Hoses pass through a robot's wrist in a fixed steel liner. The liner goes in from the front until its shoulder seats; this nut holds it from behind. It comes off whenever the wrist is serviced.

Datum: the housing's rear face; distances outward, in mm.

- Liner: M38 × 1 thread from 1 to 8, where the tube ends. The first 1 is plain, just under Ø38.
- The liner's 35 bore must stay clear for the hoses.
- Housing: machined face Ø49. In it, a recess for an O-ring, Ø41.7 at its mouth, which the nut must close.
- Free space behind the face: 35, to the screw heads of a hose clamp, with the wrist straight.
- On one side the housing's tail runs back past the nut, 25 from the liner's axis and 44 beyond the face.
- Hose drag: up to 100 N along the liner.
- Coolant splashes; hoses rub past the end.
- Needed: 400 a year, one per robot.

Diameter is tight: the nut must cover the 41.7 mm recess and stay on the 49 mm face. At 45 mm, less its chamfer, it bears on a ring about 1.3 mm wide, and leaves 3.5 mm of wall round the thread.

It is 8 mm thick, so it ends flush with the liner, and only the slots are left for the hoses to catch on. The first 1.5 mm of the bore is opened to 38.5 mm. That clears the liner's plain end, so the nut tightens on the housing and does not jam where the thread stops. It leaves 6.5 mm of thread, far more than 100 N needs. But nothing in the nut's shape keeps it from shaking loose as the wrist moves, so at each fitting the degreased thread gets a few drops of low-strength thread-locker, which the spanner can still break if the liner is held. The liner is round, in a slip fit, and would turn with the nut: an expanding mandrel, put into its empty bore from the front, must hold it whenever the nut is tightened or loosened.

Flats would cut into the thin wall or need a larger outside. Four slots in the rear face, 5 mm wide and 2.5 mm deep, take a face spanner from behind. Sharp edges there would cut into the hoses that rub over them, so a corner-rounding cutter takes those in the rear face to 0.5 mm, which leaves the spanner 2 mm of straight wall. The short edges at the slots' outer ends are filed to match before the nut is blackened.

C45 stands repeated tightening on a fine thread better than aluminium. The nut is turned from tube, threaded and slotted, then blackened, which adds almost nothing to the thread.

The model, in FreeCAD:

```python
"""J6 liner nut."""

import math
import FreeCAD as App
import Part
from FreeCAD import Vector

X, Z = Vector(1, 0, 0), Vector(0, 0, 1)
ORIGIN = Vector(0, 0, 0)

LINER_TAIL = 38         # M38 x 1, with low-strength thread-locker at each fitting
LINER_NUT_D = 45
LINER_NUT_T = 8
LINER_NUT_SLOT = (5, 2.5)
LINER_NUT_ROUND = 0.5   # on the slots' edges in the rear face, where the hoses rub; the short edges at their outer ends are filed to match

# The ring's section as (radius, z), with both mouths and both outer ends chamfered
edge = 0.3
outer, bore, mouth = LINER_NUT_D / 2, LINER_TAIL / 2, (LINER_TAIL + 0.5) / 2
outside = [(outer - edge, 0), (outer, edge), (outer, LINER_NUT_T - edge), (outer - edge, LINER_NUT_T)]
inside = [(mouth + edge, 0), (mouth, edge), (mouth, 1.5), (bore, 1.5), (bore, LINER_NUT_T - edge), (bore + edge, LINER_NUT_T)]
section = [Vector(radius, 0, z) for radius, z in outside + inside[::-1]]
nut = Part.Face(Part.makePolygon(section + section[:1])).revolve(ORIGIN, Z, 360)

half, top, r = LINER_NUT_SLOT[0] / 2, LINER_NUT_T, LINER_NUT_ROUND
floor = top - LINER_NUT_SLOT[1]


def point(y, z):
    """A point of the slot's profile, on the plane where its cut starts."""
    return Vector(-LINER_NUT_D, y, z)


# The slot widens towards the rear face, which leaves its edges rounded
mid_y, mid_z = half + r - r * math.sqrt(0.5), top - r + r * math.sqrt(0.5)
below = Part.makePolygon([point(-half, top - r), point(-half, floor), point(half, floor), point(half, top - r)])
right = Part.Arc(point(half, top - r), point(mid_y, mid_z), point(half + r, top)).toShape()
above = Part.makePolygon([point(half + r, top), point(half + r, top + 1), point(-half - r, top + 1), point(-half - r, top)])
left = Part.Arc(point(-half - r, top), point(-mid_y, mid_z), point(-half, top - r)).toShape()
slot = Part.Face(Part.Wire(below.Edges + [right] + above.Edges + [left])).extrude(X * (2 * LINER_NUT_D))

for angle in (0, 90):     # each cut runs right across, and makes two slots
    nut = nut.cut(slot.rotated(ORIGIN, Z, angle))

result = nut
Part.show(result)
```
